- Closes two hand holes in the floor of a gas cabinet. Fitters reach through them to the bolts that join it to the next cabinet.
- Datum: the floor's top face, midway between the holes. Their centres lie at y = −150 and +150. Each hole is 130 mm in x and 160 mm in y.
- The floor is 2 mm stainless sheet, which may be drilled and tapped.
- A wall stands at x = +110, and frame posts begin at y = ±300.
- Hydrogen is piped in the cabinet, so exhaust keeps it 30 Pa below the room. Air should not short-cut through these holes.
- It goes in and out from the front, after the cabinets are bolted together, and must need a tool.
- Indoors and dry. 12 a year.

One plate covers both holes. Only 140 mm of floor lies between them, and two plates would need two screws each to stop them turning.

It is cut by laser from 2 mm stainless steel 304, so it needs no paint and no folding. At 160 × 504 mm it laps the holes by 15 mm at the sides and 22 mm at the ends. The longer lap makes room for an M4 screw at each end. The screws are 484 mm apart, so each thread lies 12 mm from the hole's edge and each clearance hole 10 mm from the plate's end.

The suction tries to lift the plate with 30 Pa × 2 × 0.13 × 0.16 m² = 1.2 N. The plate weighs about 12 N, so it stays flat on the floor between its two screws. I leave out a gasket and accept the small leak along the seam.

The model, in FreeCAD:

```python
"""Hand hole cover."""

import FreeCAD as App
import Part
from FreeCAD import Vector

SHEET = 2
CLEARANCE = 4.5  # for M4 button screws
HAND_HOLE = (130, 160)
HAND_COVER_SCREWS = [Vector(0, -242, 0), Vector(0, 242, 0)]


def slab(w, h, thickness, corner):
    """Plate centred on the origin in XY, with rounded corners."""
    plate = Part.makeBox(w, h, thickness, Vector(-w / 2, -h / 2, 0))
    upright = [e for e in plate.Edges if e.BoundBox.ZLength > thickness / 2]
    return plate.makeFillet(corner, upright)


def make_hand_hole_cover():
    cover = slab(HAND_HOLE[0] + 30, 504, SHEET, corner=10)
    # Clearance holes for the screws
    holes = [
        Part.makeCylinder(CLEARANCE / 2, SHEET + 2, spot - Vector(0, 0, 1))
        for spot in HAND_COVER_SCREWS
    ]
    return cover.cut(holes)


result = make_hand_hole_cover()
Part.show(result)
```
